On the left shoulder of the engine cover there is a recess for a louvred air intake. Warm air from the motors leaves through it.

Take the front mounting hole, at the recess's floor, as datum. Sizes run outboard, rearward and up.
- Holes: two, 2.5 mm across, vertical, 20 apart fore and aft.
- Recess: from 5.8 inboard to the cover's open flank about 7.5 outboard, and from 7 ahead to 27 behind.
- Floor: falls 27° outboard and 14° rearward.
- Air slots in the floor: 12 long, from 4 to 16 behind. One spans 3.5 to 1.4 inboard, the other 1.0 to 2.9 outboard.
- Cover's top: 4.4 above the datum, falling 14° rearward, with a 6 mm round shoulder.

The intake may stand 1 mm proud of the cover. Fingers will press on it. 50,000 a year are needed.

The piece has to fill a tilted recess and still let air through, so it is an open tray with its own sloping underside. I mould it in ABS, parted along that slope.

The floor is 1.3 mm thick and has the same two slots as the cover. The walls thin with their draft from about 1.6 mm at the lowest corner to 1.2 mm at the front rim. Along the cover's top their rim stands 0.8 mm proud, so the joint reads as a deliberate edge. On the round shoulder it stands no prouder, because its round is concentric with the cover's, at a radius of 6.8 mm. A 5.5 mm round centred 2.5 mm further out and 1.3 mm higher would stand up to 2.2 mm proud there, where 1 mm is allowed.

Two fins run lengthwise beside the slots. They taper from about 1.3 to 1.0 mm for draft, and their front ends slope back as they rise. They stiffen the floor and make the louvre without covering the air's path.

Two 2.4 mm pegs are cemented into the holes. They stand vertical, not square to the seat, so they draw with the mould and enter the cover from straight above.

The model, in CadQuery:

```python
"""Left intake, drawn where it sits on the vehicle.

x points to the right, y forward and z up, from the floor under the vehicle's middle. The brief's datum lies at (-31, -36, 94.6).
"""

import math
import cadquery as cq

FINE = 0.6  # draft on the tray's walls
DECK = 65
COVER_TOP, COVER_HALF, COVER_LEAN = 101, 41, 5
COVER_BREAK, COVER_REAR, COVER_SLOPE = -28, -76.8, 14
SHOULDER = 6
COVER_SEAT = 83
INTAKE = (25.2, 39.2, -63, -29)
INTAKE_PEGS = [(31, -36), (31, -56)]
INTAKE_SLOTS = [(27.5, 29.6, -52, -40), (32, 33.9, -52, -40)]  # air for the motors; it leaves through these, under the intakes
TRIM_PEG = 2.4


def tan(angle):
    return math.tan(math.radians(angle))


def rounded(width, length, radius):
    return cq.Sketch().rect(width, length).vertices().fillet(radius)


def cover_top(y):
    return COVER_TOP - (COVER_BREAK - y) * tan(COVER_SLOPE)


def cover_half(z):
    return COVER_HALF - (z - DECK) * tan(COVER_LEAN)


def seat_height(x, y):
    """The tray's underside falls 1 in 2 towards the side of the vehicle."""
    return cover_top(y) - 1.5 - (x - INTAKE[0]) / 2


INTAKE_SEAT = cq.Plane(
    origin=(INTAKE[0], INTAKE[3], seat_height(INTAKE[0], INTAKE[3])),
    xDir=(0, 1, tan(COVER_SLOPE)),
    normal=(0.5, -tan(COVER_SLOPE), 1),
)


def above_seat(offset):
    return cq.Workplane(INTAKE_SEAT).workplane(offset=offset).rect(200, 200).extrude(100)


def cover_body(wall=0):
    """The sloping part of the cover's hump with its round shoulders."""

    def section(y):
        top, low = cover_top(y) - wall, DECK - abs(wall)
        u_low, u_top = cover_half(low) - wall, cover_half(top) - wall
        return (
            cq.Sketch()
            .polygon([(u_low, low), (u_top, top), (-u_top, top), (-u_low, low), (u_low, low)])
            .vertices(">Y")
            .fillet(SHOULDER - wall)
            .moved(cq.Location(cq.Vector(0, 0, -y)))
        )

    return (
        cq.Workplane("XZ")
        .placeSketch(section(COVER_BREAK), section(COVER_REAR - 1))
        .loft(ruled=True)
    )


# A louvred tray that follows the cover's shoulder
low = cover_top(INTAKE[2]) - 9
height = 25
spread = height * tan(FINE)
width = INTAKE[1] - INTAKE[0] - 0.1
length = INTAKE[3] - INTAKE[2] - 0.2
middle = ((INTAKE[0] + 0.1 + INTAKE[1]) / 2, (INTAKE[2] + INTAKE[3]) / 2, low)
up = cq.Location(cq.Vector(0, 0, height))

hollow = (
    cq.Workplane("XY", origin=middle)
    .placeSketch(
        rounded(width - 3.2, length - 3.2, 0.2),
        rounded(width - 3.2 + 2 * spread, length - 3.2 + 2 * spread, 0.2 + spread).moved(up),
    )
    .loft(ruled=True)
    .intersect(above_seat(1.3))
)

for x in (30.8, 35):
    y0, y1 = INTAKE[2] + 0.5, INTAKE[2] + 0.7
    fin = (
        cq.Workplane("XY", origin=(0, 0, low))
        .moveTo(x, (y0 - 36) / 2)
        .rect(1.4, -36 - y0)
        .workplane(offset=COVER_TOP - low)
        .moveTo(x, (y1 - 49) / 2)
        .rect(0.9, -49 - y1)
        .loft(ruled=True)
        .intersect(cover_body())
    )
    hollow = hollow.cut(fin)

right = (
    cq.Workplane("XY", origin=middle)
    .placeSketch(
        rounded(width, length, 1.6),
        rounded(width - 2 * spread, length - 2 * spread, 1.6 - spread).moved(up),
    )
    .loft(ruled=True)
    .intersect(cover_body(-0.8))  # a negative wall swells the cover, so that the rim follows its round shoulder too
    .intersect(above_seat(0))
    .cut(hollow)
)

for x0, x1, y0, y1 in INTAKE_SLOTS:
    right = right.cut(
        cq.Workplane("XY", origin=((x0 + x1) / 2, (y0 + y1) / 2, COVER_SEAT))
        .rect(x1 - x0, y1 - y0)
        .extrude(20)
        .edges("|Z")
        .fillet(0.6)
    )

for x, y in INTAKE_PEGS:
    right = right.union(
        cq.Workplane("XY", origin=(x, y, seat_height(x, y) + 0.75))
        .circle(TRIM_PEG / 2)
        .extrude(-6.5)
    )

result = right.mirror("YZ")
```
